A laser cutter's base cabinet has two side frames. This rail ties them together in six places: four frame the front and rear doors, below and above them, and two lie in between.

Measured from the rail's mid-length and its outer face:
- It is welded between steel posts or sills 80 mm wide, whose inner faces are 1800 mm apart.
- Below a door, three 6 mm door pins drop 6.8 mm into it, at 0 and ±735 mm, 13.7 mm behind the face.
- Above a door, three 6 mm latch bolts rise 3 mm into it at the same stations, 12.2 mm behind the face. They must hold the door without rattle against three steel stops, which are welded under the rail 26.2 mm behind the face.
- On two rails, a motor bracket 54 mm from one end pulls with up to 600 N each.
- Indoor workshop; 1200 a year.

The rail is a straight tie with three sockets, so I saw it from 80 x 80 x 2 mm S235 hollow section, 1800 mm long, and drill it. The section matches the posts, which gives flush faces and a full weld all round.

Strength does not set the size. 600 N at 54 mm from an end bends the rail with 31 N m, and a section modulus of about 15,400 mm³ keeps that under 3 MPa, whichever way it pulls.

Three 9 mm holes go through one wall only, 13.7 mm behind the face. They give the 6 mm door pins 1.5 mm of play all round, so a door can be tilted in. The latch bolts stand 1.5 mm further forward and bear on the front edge of the same holes, which keeps the door against its stops and takes out the rattle. One rail therefore serves below a door, or turned over above it. The holes also vent the tube while its ends are welded shut. It is powder coated with the frame.

The model, in CadQuery:

```python
"""Cross rail. Sill or, turned over, head rail of the end doors.

The origin is in the middle of the rail; its outer face is at y = -40, and the holes are in its top, as for a sill.
"""

import cadquery as cq

SHEET = 1.2
TUBE_WALL = 2
TUBE_CORNER = 4
BAY, POST = 900, 80  # half the clear width between the sides
DOOR_FLANGE = 25
DOOR_PIN_IN = SHEET + DOOR_FLANGE / 2
DOOR_PIN_HOLE = 9
END_LATCH_X = (-735, 0, 735)

bore = (
    cq.Workplane("XY")
    .box(2 * BAY, POST - 2 * TUBE_WALL, POST - 2 * TUBE_WALL)
    .edges("|X")
    .fillet(TUBE_CORNER - TUBE_WALL)
)

pin_holes = (
    cq.Workplane("XY", origin=(0, 0, POST / 2))
    .pushPoints([(x, DOOR_PIN_IN - POST / 2) for x in END_LATCH_X])
    .circle(DOOR_PIN_HOLE / 2)
    .extrude(-2 * TUBE_WALL)
)

result = (
    cq.Workplane("XY")
    .box(2 * BAY, POST, POST)
    .edges("|X")
    .fillet(TUBE_CORNER)
    .cut(bore)
    .cut(pin_holes)
)
```
